Design the roof half of a four-rotor camera drone's body. Datum: centre; X left, Y aft, heights from ground, mm; r runs along four arms at 45°.
- Lower shell: joint at 134, pods 44 across at r 179. Its lip, 1.2 high, stands 0.75 inside the outline. Its 2.2 mm screws rise 6.2 to 7.2 past the joint, 17 (0°) and 19 (±136°) from pod centres, at r 136 ±8.6, and (0,-76), (±45,7), (±28.2,57.5).
- Motors: 27.4 across, turning, top 156.5; they need cooling air.
- Propeller blades: underside 158.
- Speed controllers, 19 wide: top 129.2, to be held down at r 68 and 88.5.
- Motor leads: soft sleeve 6 wide, top 132.6, to be held down at r 161.
- Battery door, in the tail under the joint: its latch tab, 10 wide, is pressed down by a thumb, which needs room above the joint.
- GPS dish: 20 mm face at (0,46), height 171.5; screws ±5.5 across; hole for lead and plug 7.8, centred 4.2 ahead; 2 mm peg 5.5 left and 5.5 aft.
- Tinted window: corners (±9.5,-55), (±19.5,-30), (±10,-23).
- Lamp lenses: 3 mm stems at r 121, seat 148.
- Cables reach 164.
- 30,000 yearly; straight-pull tool.

The roof has to clear the cables, hold the controllers down and leave the motors open to the air, all from a tool without slides. It is moulded in ABS with a 1.4 mm wall and parted at the joint plane.

Each motor stands out through a 29.2 mm mouth, which leaves 0.9 mm all round. Four windows in each pod's dome and three gills at each side of its neck let air through; all are drawn upward.

The rim is recessed 0.6 mm from the outline to take the lip. Screws bite in 4.6 mm bosses, with blind pilots that go deeper than the screws reach. The two at (±45,7) go too deep as drawn: they end at 143, where the sloping flank leaves them less than 0.3 mm of wall, and they may break out. Before the tool is made they must be shortened to end at 141, which still clears the screws' tips at 140.2 and leaves over 1 mm. Two ribs across each arm come down onto the controller's edges, so it needs no screws of its own.

A tapered pylon rises to the GPS dish's 20 mm face, with holes for its screws, lead and peg. Shallow grooves, 0.4 mm deep, are styling.

The model, in build123d:

```python
"""Upper shell."""

import functools
import math
from build123d import *

ARMS = (45, 135, 225, 315)  # rear left, rear right, front right, front left
ARM_LENGTH = 179
SEAM = 134
WALL = 1.4
SKIRT = 0.6
LIP_HEIGHT = 1.2
ARM_ROOT = 76  # outward of this, all four arms are alike
DRAFT = 1
RIB = 1.0
TAIL_LEAN, TAIL_Y, TAIL_FLAT, TAIL_CORNER, NOSE_BOW = 26, 74, 25, 8, 1.5
BELLY_ROWS = [(99, -47, 23, 31, 31, 29), (101, -51, 24, 35, 35, 30), (106, -57, 23, 40, 39, 31), (114, -65, 21, 46, 47, 33), (124, -75, 18.5, 52, 55, 35.2), (134, -84, 16, 55, 60, 36)]
BACK_ROWS = [(134, -84, 16, 55, 60, 36), (145, -83.5, 15, 47, 52, 34.5), (156, -83, 13.5, 35, 38, 32), (167, -82.5, 11, 26, 27, 29), (178, -82, 8, 20, 21, 26)]
ROOF_ROWS = [(-100, 19, 121, 20), (-80, 13, 140.5, 24), (-60, 10, 154, 29), (-40, 9, 163, 33), (-20, 9, 168, 34), (0, 9, 170.5, 34), (20, 9, 170.5, 33), (40, 9, 168.5, 30), (60, 10, 164, 26), (80, 11, 157, 20)]
ARM_ROWS = [(29, 24.5, 156, 108), (39, 24, 155.4, 108.4), (49, 23.2, 154.6, 109), (59, 22.3, 153.7, 110), (69, 21.2, 152.8, 111.1), (79, 20.1, 151.8, 112.3), (89, 19, 150.8, 113.5), (99, 17.8, 149.8, 114.7),
            (109, 16.6, 148.8, 115.9), (119, 15.5, 147.8, 117.1), (129, 14.5, 146.7, 118.3), (139, 14.2, 146, 119.4), (149, 15.5, 148, 120.6), (159, 18.3, 151.8, 121.9), (169, 20.6, 152.4, 122.6), (179, 21.2, 152.2, 123)]
POD_DOME = [(22, 134), (21.2, 141), (19.6, 147), (17.9, 151.3)]
POD_TOP, POD_TOP_R, POD_MOUTH_D = 153, 15.9, 29.2
POD_BOWL = [(22, 134), (21.4, 128), (19.6, 123.8), (16.2, 121.5)]
WINDOW_ANGLES, WINDOW_SPAN, WINDOW_SILL, WINDOW_R = (33, -33, 104, -104), 38, 143.8, 17.6
GILLS, GILL_SILL, GILL_WIDTH, GILL_LEAN = [(149.5, 9.6), (154.5, 11), (159.3, 11)], 140.5, 2.2, 2  # x and inner y of each
NECK_VENT, NECK_VENT_D = 152, 4
GROOVE_WIDTH, GROOVE_DEPTH, COLLAR_GROOVE = 0.9, 0.4, 139.5
PANEL_LINES = [[(53, -25), (56, -17), (62, -10.5), (70, -8), (100, -6.6), (138, -5)], [(60, -25), (62.5, -18), (67, -13), (73, -10.6)], [(91, 21), (87, 16.5), (77, 12), (58, 7.5)], [(82, 7), (110, 6), (138, 5)],
               [(141, 5.6), (150, 6.2), (158, 6.6)], [(141, -5.6), (150, -6.2), (158, -6.6)]]
HULL_LINES = [[(11.8, -82), (12.7, -76), (13.7, -66), (14.8, -55), (16.6, -45)], [(16.2, -81.5), (17.8, -75), (19, -65), (20, -54)], [(20.5, -14), (22, 14), (25, 32), (28, 47)]]  # two on each cheek, one on each shoulder
TAIL_ARCH, THUMB_NOTCH = (47, 15), (18, 4.5)  # width and height
CANOPY = [(9.5, -55), (19.5, -30), (10, -23)]
PILOT_D = 1.75
CLEAR_D = 2.5
BOSS_D = 4.6
POD_SCREW_PLACES = [(17, 0), (19, 136), (19, -136)]
ARM_SCREWS = [(136, 8.6), (136, -8.6)]
BODY_SCREWS = [(0, -76), (45, 7), (-45, 7), (28.2, 57.5), (-28.2, 57.5)]
LAMP_X, LAMP_D, LAMP_STEM_D, LAMP_SEAT = 121, 6, 3, 148
ESC_Z = 128
ESC_SIZE = (72, 19, 1.2)
ESC_RIBS = (68, 88.5)
GPS_Y = 46
PLINTH_D = 20
PLINTH_TOP = 171.5
GPS_SCREW_X = 5.5
GPS_LEAD_Y = -4.2
GPS_LEAD_D = 7.8
GPS_PEG = (5.5, 5.5)
GPS_PEG_D = 2
MOTOR_Z = 130
SLEEVE_SECTION = (5.95, 2.6)
LEAD_CLAMP_R = 18
POD = (ARM_LENGTH, 0)
POD_SCREWS = [(r * math.cos(math.radians(a)), r * math.sin(math.radians(a))) for r, a in POD_SCREW_PLACES]
LEAN = math.radians(TAIL_LEAN)


def post(at, d, z0, z1, draft=DRAFT / 2):
    """A drafted round boss or core pin that is d across at its free end z1."""
    root = d / 2 + abs(z1 - z0) * math.tan(math.radians(draft))
    plane = Plane((*at, z0), z_dir=(0, 0, z1 - z0))
    return Solid.make_cone(root, d / 2, abs(z1 - z0), plane) if draft else Solid.make_cylinder(d / 2, abs(z1 - z0), plane)


def block(x0, x1, y0, y1, z0, z1, draft=DRAFT / 2):
    """A drafted rib or pad that has the given outline at its free end z1."""
    (x0, x1), (y0, y1), grow = sorted((x0, x1)), sorted((y0, y1)), abs(z1 - z0) * math.tan(math.radians(draft))
    low, high = sorted(((z0, grow), (z1, 0)))
    corners = [[Vector(x, y, z) for x, y in ((x0 - g, y0 - g), (x1 + g, y0 - g), (x1 + g, y1 + g), (x0 - g, y1 + g))] for z, g in (low, high)]
    sides = [[corners[0][k - 1], corners[0][k], corners[1][k], corners[1][k - 1]] for k in range(4)]
    return Solid(Shell([Face(Wire.make_polygon(p)) for p in (corners[0][::-1], corners[1], *sides)]))


def lofted(sections, ruled=False):
    """A solid through the sections, with true planes for its flat sides."""
    return Solid(Shell([Face(f.outer_wire()) if f.is_planar else f for f in Solid.make_loft(sections, ruled).faces()])).fix()


def hull_outline(row, tail_y, side_in=0.0, nose_in=0.0, tail_in=0.0):
    """The fuselage in plan: bowed nose, two flanks, flat tail between two corner facets."""
    z, nose_y, nose, front, rear, tail = row
    nose_y, tail_y = nose_y + nose_in, tail_y - tail_in
    flank = [(nose - 0.6 * side_in, nose_y), (front - side_in, -25), (rear - side_in, 10), (tail - 0.8 * side_in, tail_y - TAIL_CORNER + 0.6 * tail_in)]
    flat = TAIL_FLAT - 0.4 * side_in
    left, right = [Vector(x, y, z) for x, y in flank], [Vector(-x, y, z) for x, y in reversed(flank)]
    stern = [left[-1], Vector(flat, tail_y, z), Vector(-flat, tail_y, z), right[0]]
    return Wire([Edge.make_bezier(*left), *(Edge.make_line(a, b) for a, b in zip(stern, stern[1:])), Edge.make_bezier(*right), Edge.make_bezier(right[-1], (0, nose_y - 2 * NOSE_BOW, z), left[0])])


@functools.cache
def roof(wall=0.0):
    """All that lies under the ridge and its two side facets."""
    wires = []
    for k, (y, half, top, slope) in enumerate(ROOF_ROWS):
        before, after = ROOF_ROWS[max(k - 1, 0)], ROOF_ROWS[min(k + 1, len(ROOF_ROWS) - 1)]
        top -= wall * math.hypot(1, (after[2] - before[2]) / (after[0] - before[0]))
        half -= wall * 0.3
        eave = top - (70 - half) * math.tan(math.radians(slope))
        rim = [(half, y, top), (70, y, eave), (70, y, 80), (-70, y, 80), (-70, y, eave), (-half, y, top)]
        wires.append(Wire([Edge.make_bezier(rim[-1], (0, y, top + 1), rim[0]), *(Edge.make_line(a, b) for a, b in zip(rim, rim[1:]))]))
    return lofted(wires)


@functools.cache
def back(wall=0.0):
    """The upper fuselage; with a wall, the room in it."""
    sinks = (1.05, 1.3, 1.4, 1.3, 1.2)
    sides = lofted([hull_outline(row, TAIL_Y - (row[0] - SEAM) / 20, wall * sink, wall * 1.35, wall / math.cos(LEAN)) for row, sink in zip(BACK_ROWS, sinks)])
    return (sides & roof(wall)).solid()


@functools.cache
def arm(side, wall=0.0):
    """The upper (1) or lower (-1) half of an arm with its neck; with a wall, the room in it."""
    wires = []
    for x, half, top, bottom in ARM_ROWS:
        half, high = half - wall, side * (abs((top if side > 0 else bottom) - SEAM) - wall)
        neck = min(max((x - 125) / 35, 0), 1)
        rise, full = (0.8 + 0.15 * neck, 0.58 + 0.12 * neck) if side > 0 else (0.85 + 0.2 * neck, 0.64 + 0.24 * neck)
        poles = [(half, 0), (half - abs(high) * rise / 25, high * rise), (half * full, high * (1.6 - rise / 2))]
        points = [(x, y, SEAM + z) for y, z in poles] + [(x, -y, SEAM + z) for y, z in reversed(poles)]
        wires.append(Wire([Edge.make_bezier(*points), Edge.make_line(points[-1], points[0])]))
    return lofted(wires)


@functools.cache
def pod(side, wall=0.0):
    """The dome (1) or the bowl (-1) round a motor."""
    with BuildPart() as part:
        with BuildSketch(Plane.XZ):
            with BuildLine():
                if side > 0:
                    flank = Spline([(r - wall, z - wall * k / 7) for k, (r, z) in enumerate(POD_DOME)], tangents=[(-0.05, 1), (-0.45, 1)])
                    flank = TangentArc(flank @ 1, (POD_TOP_R - wall / 4, POD_TOP - wall), tangent=flank % 1)
                else:
                    flank = Spline([(r - wall * c, z + wall * s) for (r, z), c, s in zip(POD_BOWL, (1, 1, 0.75, 0.3), (0, 0.2, 0.65, 1))], tangents=[(-0.04, -1), (-1, -0.3)])
                Polyline(flank @ 1, (0, (flank @ 1).Y), (0, SEAM), (POD_DOME[0][0] - wall, SEAM))
            make_face()
        revolve(axis=Axis.Z)
    return Pos(*POD) * Rot(0, 0, 180) * part.part.solid()


@functools.cache
def upper_vents():
    """Windows, gills and holes of one pod and neck, all drawn upward."""
    with BuildPart() as part:
        with BuildSketch(Plane.XY.offset(WINDOW_SILL)):
            half = math.radians(WINDOW_SPAN / 2)
            with BuildSketch(mode=Mode.PRIVATE) as window:
                Polygon((0, 0), (26, -26 * math.tan(half)), (26, 26 * math.tan(half)), align=None)
                Circle(WINDOW_R, mode=Mode.SUBTRACT)
            add([Pos(*POD) * Rot(0, 0, a) * window.sketch for a in WINDOW_ANGLES])
        extrude(amount=12, taper=-2)
        for side in (1, -1):
            with BuildSketch(Plane.XY.offset(GILL_SILL)):
                for x, y in GILLS:
                    with Locations(Location((x + GILL_LEAN / 4, side * (y + 4.5)), side * (90 + 18))):
                        RectangleRounded(9, GILL_WIDTH, 0.8)
            extrude(amount=14, taper=-1)
    holes = [post(POD, POD_MOUTH_D, POD_TOP + 2, POD_TOP - 2.5, 2), post((NECK_VENT, 0), NECK_VENT_D, POD_TOP, 145), post((LAMP_X, 0), LAMP_STEM_D + 0.25, POD_TOP, 144)]
    return [*part.part.solids(), *holes]


@functools.cache
def panel_grooves():
    """The styling grooves on top of an arm."""
    with BuildPart() as part:
        with BuildSketch(Plane.XY.offset(SEAM + 2.4)):
            with BuildLine():
                for line in PANEL_LINES:
                    Spline(line)
                Line((COLLAR_GROOVE, -18), (COLLAR_GROOVE, 18))
            trace(line_width=GROOVE_WIDTH)
        extrude(amount=24, dir=(0, 0, 1))
        add(arm(1, GROOVE_DEPTH), mode=Mode.SUBTRACT)
    return part.part.solids()


@functools.cache
def hull_grooves():
    """The styling grooves along the nose's cheeks and the roof's shoulders."""
    with BuildPart() as part:
        with BuildSketch(Plane.XY.offset(SEAM + 2.4)):
            with BuildLine():
                for line in HULL_LINES:
                    Spline(line)
            trace(line_width=GROOVE_WIDTH)
            mirror(about=Plane.YZ)
        extrude(amount=40, dir=(0, 0, 1))
        add(back(GROOVE_DEPTH), mode=Mode.SUBTRACT)
    return part.part.solids()


def canopy_prism(grow):
    with BuildPart() as part:
        with BuildSketch(Plane.XY.offset(148)):
            Polygon(*CANOPY, *[(-x, y) for x, y in reversed(CANOPY)], align=None)
            offset(amount=grow + 0.2, kind=Kind.INTERSECTION)
        extrude(amount=26, taper=DRAFT)
    return part.part.solid()


def tail_arch(size, y0, y1):
    """A segment of a circle that stands on the seam, between two places along Y."""
    with BuildPart() as part:
        with BuildSketch(Plane.XZ.offset(-y0)):
            with BuildLine():
                arc = ThreePointArc((-size[0] / 2, SEAM), (0, SEAM + size[1]), (size[0] / 2, SEAM))
                Line(arc @ 1, arc @ 0)
            make_face()
        extrude(amount=y1 - y0, dir=(0, 1, 0))
    return part.part.solid()


def plinth(wall=0.0):
    return post((0, GPS_Y), PLINTH_D - 2 * wall, 160, PLINTH_TOP - wall, 12)


def limb_outline(inset):
    """The seam round an arm and its pod, set in by so much."""
    with BuildSketch(Plane.XY) as limb:
        with BuildLine():
            left, right = [Spline([(x, side * (half - inset)) for x, half, _, _ in ARM_ROWS]) for side in (1, -1)]
            Line(left @ 0, right @ 0)
            Line(left @ 1, right @ 1)
        make_face()
        with Locations(POD):
            Circle(POD_DOME[0][0] - inset)
    return limb.sketch.face()


def hull_face(inset):
    return Face(hull_outline((0, *BELLY_ROWS[-1][1:]), TAIL_Y, inset * 1.05, inset * 1.35, inset / math.cos(LEAN)))


@functools.cache
def upper_limb():
    """The outside of one upper arm with its pod, and the room in it."""
    pod_screws = [(ARM_LENGTH + x, y) for x, y in POD_SCREWS]
    esc_top, edge, clamp, sleeve_top = ESC_Z + ESC_SIZE[2], ESC_SIZE[1] / 2, ARM_LENGTH - LEAD_CLAMP_R, MOTOR_Z + SLEEVE_SECTION[1] - 0.2
    with BuildPart() as skin:
        add([arm(1), pod(1)])
        add([post((LAMP_X, 0), LAMP_D, 146, LAMP_SEAT, 5), *(block(x - 1.5, x + 1.5, s * (edge - 3.5), s * (edge + 2), esc_top - 1, SEAM + 1, 0) for x in ESC_RIBS for s in (1, -1))])
        add(block(clamp - 1.5, clamp + 1.5, -5, 5, sleeve_top - 1, SEAM + 1, 0))
        add(panel_grooves(), mode=Mode.SUBTRACT)
        add(upper_vents(), mode=Mode.SUBTRACT)
    with BuildPart() as room:  # bosses, and ribs that hold the speed controller and the motor's leads down
        add([arm(1, WALL), pod(1, WALL)])
        add(Solid.extrude(Pos(0, 0, SEAM - 8) * limb_outline(SKIRT), (0, 0, 8 + LIP_HEIGHT + 0.1)))
        add([post(at, BOSS_D, 154, SEAM) for at in pod_screws + ARM_SCREWS], mode=Mode.SUBTRACT)
        add([post(at, PILOT_D - 0.1, SEAM - 1, 144) for at in pod_screws] + [post(at, PILOT_D - 0.1, SEAM - 1, 142) for at in ARM_SCREWS])
        add([block(x - RIB / 2, x + RIB / 2, -24, 24, 156, 143) for x in ESC_RIBS], mode=Mode.SUBTRACT)
        add([block(x - RIB / 2, x + RIB / 2, s * (edge - 1.8), s * (edge + 1), 156, esc_top) for x in ESC_RIBS for s in (1, -1)], mode=Mode.SUBTRACT)
        add(block(clamp - RIB / 2, clamp + RIB / 2, -3.5, 3.5, 156, sleeve_top), mode=Mode.SUBTRACT)
    return skin.part.solid(), room.part.solid()


def four_arms(shape, mirrored):
    """An arm in its four places; the upper arms' grooves make them two diagonal pairs, one the mirror image of the other."""
    pair = [shape, shape.mirror(Plane.XZ) if mirrored else shape]
    return [pair[k % 2].rotate(Axis.Z, a, transform=True) for k, a in enumerate(ARMS)]


def roof_holes():
    """Holes for the GPS dish's screws and peg, and one that its lead's plug passes"""
    return [*(post((x, GPS_Y), CLEAR_D, PLINTH_TOP + 1, PLINTH_TOP - 2.5, 0) for x in (GPS_SCREW_X, -GPS_SCREW_X)), post((0, GPS_Y + GPS_LEAD_Y), GPS_LEAD_D, PLINTH_TOP + 1, PLINTH_TOP - 2.5),
            post((GPS_PEG[0], GPS_Y + GPS_PEG[1]), GPS_PEG_D + 0.3, PLINTH_TOP + 1, PLINTH_TOP - 2.5, 0)]


def upper_middle(skin_limb, room_limb):
    """The outside of the upper fuselage with four arms, and the room in it."""
    with BuildPart() as skin:
        add(back())
        add(hull_grooves(), mode=Mode.SUBTRACT)
        add(four_arms(skin_limb, True))
        add([plinth(), tail_arch(TAIL_ARCH, TAIL_Y - 1.2, TAIL_Y + 1).split(Plane((0, TAIL_Y + 0.4, SEAM), z_dir=(0, 1, math.tan(math.radians(DRAFT)))), Keep.BOTTOM)])
        add(roof_holes(), mode=Mode.SUBTRACT)
    with BuildPart() as room:  # bosses
        add([back(WALL), plinth(WALL)])
        add(Solid.extrude(Pos(0, 0, SEAM - 8) * hull_face(SKIRT), (0, 0, 8 + LIP_HEIGHT + 0.1)))
        add(four_arms(room_limb, False))
        add([tail_arch(THUMB_NOTCH, TAIL_Y - 3, TAIL_Y + 3), canopy_prism(0.1)])
        add([post(at, BOSS_D, 160, SEAM) for at in BODY_SCREWS], mode=Mode.SUBTRACT)
        add([post(at, PILOT_D - 0.1, SEAM - 1, SEAM + (6.8 if k == 0 else 9)) for k, at in enumerate(BODY_SCREWS)])
    return skin.part.solid(), room.part.solid()


limb = upper_limb()
middle = upper_middle
mirrored = True

inward = lambda shape, x: shape.split(Plane.YZ.offset(x), Keep.BOTTOM)
with BuildPart() as tip:
    add(limb[0].split(Plane.YZ.offset(ARM_ROOT), Keep.TOP))
    add(limb[1], mode=Mode.SUBTRACT)
skin, room = middle(inward(limb[0], ARM_ROOT), inward(limb[1], ARM_ROOT + 1))
with BuildPart() as part:
    add(skin)
    add(room, mode=Mode.SUBTRACT)
    add(four_arms(tip.part, mirrored))

result = part.part
```
